The forearms of a small robot are pairs of parallel rods on ball joints. Light ties across each pair stop the rods from spinning, and every tie pivots on two of these pins.

Datum: the rod's axis, at the pin's mid-length.
- Two plain plastic bushes sit in the rod, bore 3.05 mm. Their flanges are 11.5 mm apart over the outside.
- Two aluminium strips lie across the pin, one on each side, 11.7 mm apart inside and 2 mm thick, with 2.5 mm holes.
- The rod swings up to 21° each way against the strips, at every move of the robot. The bushes must take all the wear and run without oil.
- Load: only the twist of a free rod weighing about 55 g.
- Nothing may stand out beyond the strips.
- 144 a year.

Wear belongs in the bushes, so the pin must not turn in the soft strips. I press it into both: a stub at each end, 2.52 mm in the 2.5 mm hole and 2 mm long, ends flush with the strip's outer face. A screw or a clip would stand out and could work loose.

Between the stubs the pin stays 3 mm thick, with 0.05 mm of play in the bush. The two shoulders, 11.7 mm apart, seat on the strips, so pressing cannot squeeze these onto the bush flanges; 0.2 mm of side play remains.

Stainless bar that is bought ground already has a good running surface for dry plastic. The lathe therefore leaves the middle alone and only turns the two stubs, with a 0.3 mm chamfer to start them in their holes.

CAD program (build123d, mm):

```python
"""Tie pin. Its stubs are pressed into the two strips, so it turns in the bushes only."""

from build123d import *

EASE = 0.3
DOWEL_TIGHT = 0.02
ROD_D = 10
TIE_T = 2
TIE_PIN_D = 3
TIE_STUB_D = 2.5
BUSH_FLANGE_T = 0.75
TIE_PLAY = 0.2
TIE_GAP = ROD_D + 2 * BUSH_FLANGE_T + TIE_PLAY


def half_section(points):
    """Half of a turned piece, as (diameter, z)."""
    with BuildSketch(Plane.XZ) as half:
        Polygon(*[(d / 2, z) for d, z in points], align=None)
    return half.sketch


def solid_profile(points):
    return [(0, points[0][1]), *points, (0, points[-1][1])]


def tie_pin_end(side):
    """From the tip to the shoulder."""
    stub, shoulder, tip = TIE_STUB_D + DOWEL_TIGHT, TIE_GAP / 2, TIE_GAP / 2 + TIE_T
    return [(d, side * z) for d, z in ((stub - 2 * EASE, tip), (stub, tip - EASE), (stub, shoulder), (TIE_PIN_D, shoulder))]


with BuildPart() as pin:
    revolve(half_section(solid_profile(tie_pin_end(-1) + tie_pin_end(1)[::-1])), Axis.Z)

result = pin.part
```
